- Outer cover round the front half of a robot's base, against knocks and dust. 300 a year; large moulding tools are beyond the budget.
- Datum: floor between the drive wheels; x across, y rearward, z up, mm. A matching cover meets it at y 0.
- Bumper below: rail top z 52; outside x ±250, tip y −370, ends swept 10°.
- Frame posts: seats z 169, M4 at (±210,−155). Two more rests at (±110,−313), z 169.
- Light strip above: stands at z 172, outside x ±231.2.
- Frame top: reaches x ±200 and must pass inside.
- Foot screws: M5 upward at (±126,−326.4), each into an ABS block with an M5 insert. The blocks, 20 wide, 16 long and 20 high, are parts of their own; they stand on the rail and are solvent-welded into the cover's foot.
- Laser scanner at (0,−282): needs a free view between z 135 and 162, from y −222 forward at both sides. Its round hood, 76 across, rises to z 180 and must pass inside the cover's top.
- Switch panels, 53 × 26, face x ±228, centre y −155, z 148.5, fitted from outside.
- Removable side skirts: up to z 110, from x ±144 on the nose rearward. From there the front edge leans outward by 16°, to about x ±160 at the top, where the corner has a radius of 8.

A large, thin, curved cover at 300 a year suits vacuum forming, whose mould is cheap. ABS forms well and stands knocks. The wall is 3 mm.

The walls lean in by 3°, so the shell draws off its mould. Corners of 84 mm and a nose of 118 mm follow the bumper and stay inside it. At the top an inward flange runs to x ±202. It rests on the posts, takes the two M4 screws and carries the light strip.

The scanner slot is cut through the whole front at z 135 to 162, with ends cut to a 25 mm radius as seen from above. The brow above it hangs from the sides and lies on the two front rests. About 15 mm of skin remains between slot and switch window. The windows are 29 mm high, so a 26 mm panel passes from outside.

The lower sides are cut away for the skirts with a 0.6 mm gap. The foot ends at z 53, 1 mm above the rail. The foot screws pass 8 mm inside the skin, so the shell has no holes for them: the welded blocks take them, and must be in before the shell is fitted.

The part in CadQuery (millimetres):

```python
"""Front shell."""

import math
import cadquery as cq

WIDTH = 500
LENGTH = 740
VEE = 10  # each half of a nose is swept back by this angle
BUMPER_NOSE_R = 130
WALL, SEAM = 3, 0.6  # thickness of the formed covers and the gap between them
SHELL_W, SHELL_Z, SHELL_TOP, SHELL_LEAN = 238, 53, 172, 3  # widths of covers are half widths
SHELL_R, SHELL_NOSE_R = 84, 118
SHELL_EDGE_R = 4  # the hot sheet rounds the upper edge
SHELL_LIP_W = 202  # inner edge of the flange under the light strip
SKIRT_TOP = 110
SKIRT_X = 144
SKIRT_SLANT = 16
SKIRT_R = 8
SLOT_Z, SLOT_TOP = 135, 162
SLOT_END, SLOT_END_R = (246, -222), 25  # round ends of the scanner slot
STRIP_W = 231.2
SWITCH_WINDOW_H = 29
SWITCH_WINDOW_RUN = 9  # the windows in the shells have the round ends of the scanner slot, this far from their middle
PLATE = 5
CROSS_Y = 185
POST_W = 70
SHELL_SCREW_X = 210


def sin(angle):
    return math.sin(math.radians(angle))


def cos(angle):
    return math.cos(math.radians(angle))


def tan(angle):
    return math.tan(math.radians(angle))


BASE_REACH = (LENGTH / 2 - BUMPER_NOSE_R) * cos(VEE) + BUMPER_NOSE_R - WIDTH / 2  # a nose face lies this much further out than a side
SLOT_MID = (SLOT_Z + SLOT_TOP) / 2
POST_Y = CROSS_Y + PLATE - POST_W / 2
CLEAR = {3: 3.4, 4: 4.5, 5: 5.5, 6: 6.6, 8: 9, 12: 13}  # clearance holes by thread


def pair(u, v):
    return [(u, v), (-u, v)]


def nose_y(half, x):
    """Where the front face of the base outline of that half width lies at x."""
    return abs(x) * tan(VEE) - (half + BASE_REACH) / cos(VEE)


def shell_half(z, inset=0):
    return SHELL_W - inset - (z - SHELL_Z) * tan(SHELL_LEAN)


SHELL_SCREWS = pair(SHELL_SCREW_X, -POST_Y)


def level(z):
    """Sketch in x and y; extrudes upward."""
    return cq.Workplane("XY", origin=(0, 0, z))


def hexagon(half, reach):
    nose = (half + reach) / cos(VEE)
    shoulder = nose - half * tan(VEE)
    return [(0, -nose), (half, -shoulder), (half, shoulder), (0, nose), (-half, shoulder), (-half, -shoulder)]


def upper_plan(half, z, height):
    """Upright body from z up, parallel to the light strip."""
    return (
        level(z)
        .polyline(hexagon(half, BASE_REACH))
        .close()
        .extrude(height)
        .edges("|Z")
        .edges("<X or >X")
        .fillet(SHELL_R + half - STRIP_W)
        .edges("|Z")
        .edges("<Y or >Y")
        .fillet(SHELL_NOSE_R + half - STRIP_W)
    )


def hull(inset, z, edge_r=SHELL_EDGE_R):
    """The leaning body of the base, that far under its skin, from z up."""

    def upright(e):
        return z + 1 < e.Center().z < SLOT_TOP

    return (
        level(z)
        .polyline(hexagon(shell_half(z, inset / cos(SHELL_LEAN)), BASE_REACH))
        .close()
        .extrude(SHELL_TOP - inset - z, taper=SHELL_LEAN)
        .edges()
        .filter(lambda e: upright(e) and abs(e.Center().x) > 1)
        .fillet(SHELL_R - inset)
        .edges()
        .filter(lambda e: upright(e) and abs(e.Center().x) < 1)
        .fillet(SHELL_NOSE_R - inset)
        .faces(">Z")
        .edges()
        .fillet(edge_r - inset)
    )


def nose_face(x):
    """Upright plane along the front left face, with its origin under the shell's rim at x."""
    return cq.Plane(
        origin=(x, nose_y(SHELL_W, x), 0),
        xDir=(cos(VEE), sin(VEE), 0),
        normal=(sin(VEE), -cos(VEE), 0),
    )


def skirt_zone(gap):
    """The room of the left side skirt in the front half, larger by gap."""
    top, low = SKIRT_TOP + gap, SHELL_Z - 5
    knee = ((top - SHELL_Z) * tan(SKIRT_SLANT) - gap, top)
    side = level(low).center(SHELL_W, -LENGTH / 4).rect(100, LENGTH / 2).extrude(top - low)
    return (
        cq.Workplane(nose_face(SKIRT_X))
        .workplane(offset=10)
        .polyline([((low - SHELL_Z) * tan(SKIRT_SLANT) - gap, low), (130, low), (130, top), knee])
        .close()
        .extrude(-LENGTH / 2)
        .faces(">Z")
        .edges("<X")
        .fillet(SKIRT_R)
        .union(side)
    )


def half_shell():
    rear = level(0).center(0, -SEAM / 2).box(WIDTH, LENGTH, 2 * SHELL_TOP + 10, centered=(True, False, True))
    skirt = skirt_zone(SEAM)
    screws = level(SHELL_TOP).pushPoints(SHELL_SCREWS).circle(CLEAR[4] / 2).extrude(-WALL - 1)
    windows = (  # windows for the switch plates
        level(SLOT_MID)
        .pushPoints(pair(SLOT_END[0], -POST_Y))
        .slot2D(2 * SWITCH_WINDOW_RUN + 2 * SLOT_END_R, 2 * SLOT_END_R, 90)
        .extrude(SWITCH_WINDOW_H / 2, both=True)
    )
    return (
        hull(0, SHELL_Z)
        .cut(hull(WALL, SHELL_Z - 10))
        .cut(rear)
        .cut(upper_plan(SHELL_LIP_W, SHELL_TOP - WALL - 1, WALL + 1))
        .cut(skirt)
        .cut(skirt.mirror("YZ"))
        .cut(screws)
        .cut(windows)
    )


# scanner slot
slot = (
    level(SLOT_Z)
    .center(0, SLOT_END[1] - LENGTH / 4)
    .rect(WIDTH, LENGTH / 2)
    .extrude(SLOT_TOP - SLOT_Z)
)
slot_ends = level(SLOT_Z).pushPoints(pair(*SLOT_END)).circle(SLOT_END_R).extrude(SLOT_TOP - SLOT_Z)

result = half_shell().cut(slot.union(slot_ends))
```
